Please design one of the two leaves that push a nail nipper's handles apart. Take the pivot as origin, with x toward the hand; your leaf sits on the handle at −y.

The handle's inner face has a 58 mm radius about (76, 36.8). One M2 screw with a 3.8 mm head holds the leaf at (65.2, −20.2), square to that face. The leaf from the opposite handle reaches the centre line at x = 30.4, at 25° to it. It ends in a tab 1.2 mm wide and 0.6 mm thick between shoulders 3.5 mm over all, and the two tips must stay linked while the handles open by 12°. A folded latch rests on your leaf near x = 70.

We want 5 to 15 N at the grip, x = 75, through the whole stroke; tell me if fatigue won't allow it. It sees water, cleaner and 134 °C steam. Quantity: 20,000 a year.

Hard 301 stainless strip, 0.6 mm thick, stands the steam and can be blanked and bent in quantity, then stress relieved. The tail is curved to the handle's 58 mm radius, so the single screw, in a 2.2 mm hole, can't let it swivel.

From 7.5 mm at the tail the free length tapers to 3.5 mm at the tip, following the falling bending moment. The tip has a notch 1.5 mm wide and 3.4 mm deep. The tab rocks in it with 0.3 mm of side play, and its shoulders bear on two 1 mm prongs.

The shape drawn is the one it takes in the shut tool; it is formed 14° further open. I estimate 14 N at the tip when shut: 14 × 30.4 / 75 = 5.7 N at the grip, with 14 × 28.7 / (7.5 × 0.6² / 6) = 890 MPa at the root. Open, about 3.4 N remains, which misses the 5 N. A leaf this size that met it would reach its fatigue limit.

The model, in FreeCAD:

```python
"""Fork spring."""

import math

import FreeCAD as App
import Part
from FreeCAD import Vector

BOW_X, BOW_Y, BOW_R = 76, 21.2, 58  # crown and radius of the inner face
BOW = Vector(BOW_X, BOW_Y - BOW_R, 0)
LEAF_T, LEAF_W, TIP_W = 0.6, 7.5, 3.5
TAIL_ANGLE, TAIL_CORNER, SCREW_ANGLE = -0.5, 2, 10.7  # angles from the crown of the bow
LEAF_RUN = [1, (BOW_R - LEAF_T / 2, 16.5), 1, (4.4, 24.5), 2, (100, -15.5)]  # from the tail: (radius, angle) of a bend, or a straight length
NOTCH_W = 1.5
NOTCH_DEPTH = 3.4
LEAF_HOLE = 2.2


def polar(length, angle):
    return Vector(length * math.cos(math.radians(angle)), length * math.sin(math.radians(angle)), 0)


TAIL = BOW + polar(BOW_R - LEAF_T / 2, 90 + TAIL_ANGLE) - polar(LEAF_RUN[0], 180 + TAIL_ANGLE)


def screw_seat():
    """The place of a spring screw on the inner face of a handle, and the direction out of the face."""
    return BOW + polar(BOW_R, 90 + SCREW_ANGLE), polar(1, SCREW_ANGLE - 90)


def leaf_path(run, offset=0):
    """Edges along a leaf in the handle at +y, from its tail, offset to the left of its centre line, with their end point and end angle."""
    angle = 180 + TAIL_ANGLE
    at = TAIL + polar(offset, angle + 90)
    path = []
    for step in run:
        start = at
        if isinstance(step, tuple):
            radius, turn = step
            radius -= math.copysign(1, turn) * offset
            side = math.copysign(90, turn)
            centre = start + polar(radius, angle + side)
            middle = centre + polar(radius, angle - side + turn / 2)
            at = centre + polar(radius, angle - side + turn)
            angle += turn
            path.append(Part.Arc(start, middle, at).toShape())
        else:
            at = start + polar(step, angle)
            path.append(Part.LineSegment(start, at).toShape())
    return path, at, angle


def leaf_link():
    """The length of a leaf's last straight up to where it meets the other leaf, and its placement there, x along the leaf."""
    _, at, angle = leaf_path(LEAF_RUN)
    way = polar(1, angle)
    length = (LEAF_T / 2 * abs(way.x) - at.y) / way.y
    return length, App.Placement(at + polar(length, angle), App.Rotation(Vector(0, 0, 1), angle))


LINK_RUN, LINK = leaf_link()
FORK_RUN = [*LEAF_RUN, LINK_RUN + NOTCH_DEPTH]
TAPER = leaf_path(LEAF_RUN[:3])[1]  # where a leaf leaves the handle and starts to narrow


def leaf(run):
    """A leaf with its rounded tail, screw hole and tapering free length."""
    left, left_end, angle = leaf_path(run, LEAF_T / 2)
    right, right_end, _ = leaf_path(run, -LEAF_T / 2)
    across = polar(LEAF_T / 2, 270 + TAIL_ANGLE)
    ends = [
        Part.LineSegment(left_end, right_end).toShape(),
        Part.LineSegment(TAIL - across, TAIL + across).toShape(),
    ]
    outline = Part.Wire(Part.sortEdges(left + right + ends)[0])
    strip = Part.Face(outline).extrude(Vector(0, 0, 2 * LEAF_W))
    strip.translate(Vector(0, 0, -LEAF_W))

    tail = TAIL.x - 0.02
    points = [
        (tail, -LEAF_W / 2),
        (tail, LEAF_W / 2),
        (TAPER.x, LEAF_W / 2),
        (LINK.Base.x, TIP_W / 2),
        (0, TIP_W / 2),
        (0, -TIP_W / 2),
        (LINK.Base.x, -TIP_W / 2),
        (TAPER.x, -LEAF_W / 2),
    ]
    polygon = Part.makePolygon([Vector(x, -2 * BOW_Y, z) for x, z in points + points[:1]])
    side = Part.Face(polygon).extrude(Vector(0, 4 * BOW_Y, 0))
    corners = [
        e for e in side.Edges
        if e.CenterOfMass.x > tail - 0.01 and abs(e.tangentAt(e.FirstParameter).y) > 0.9
    ]
    side = side.makeFillet(TAIL_CORNER, corners)

    seat, out = screw_seat()
    hole = Part.makeCylinder(LEAF_HOLE / 2, 3 * LEAF_T, seat - out * LEAF_T, out)
    return strip.common(side).cut(hole)


notch = Part.makeBox(2 * NOTCH_DEPTH, 2 * LEAF_T, NOTCH_W, Vector(0, -LEAF_T, -NOTCH_W / 2))
notch.Placement = LINK

result = leaf(FORK_RUN).cut(notch).mirror(Vector(0, 0, 0), Vector(0, 1, 0))
Part.show(result)
```
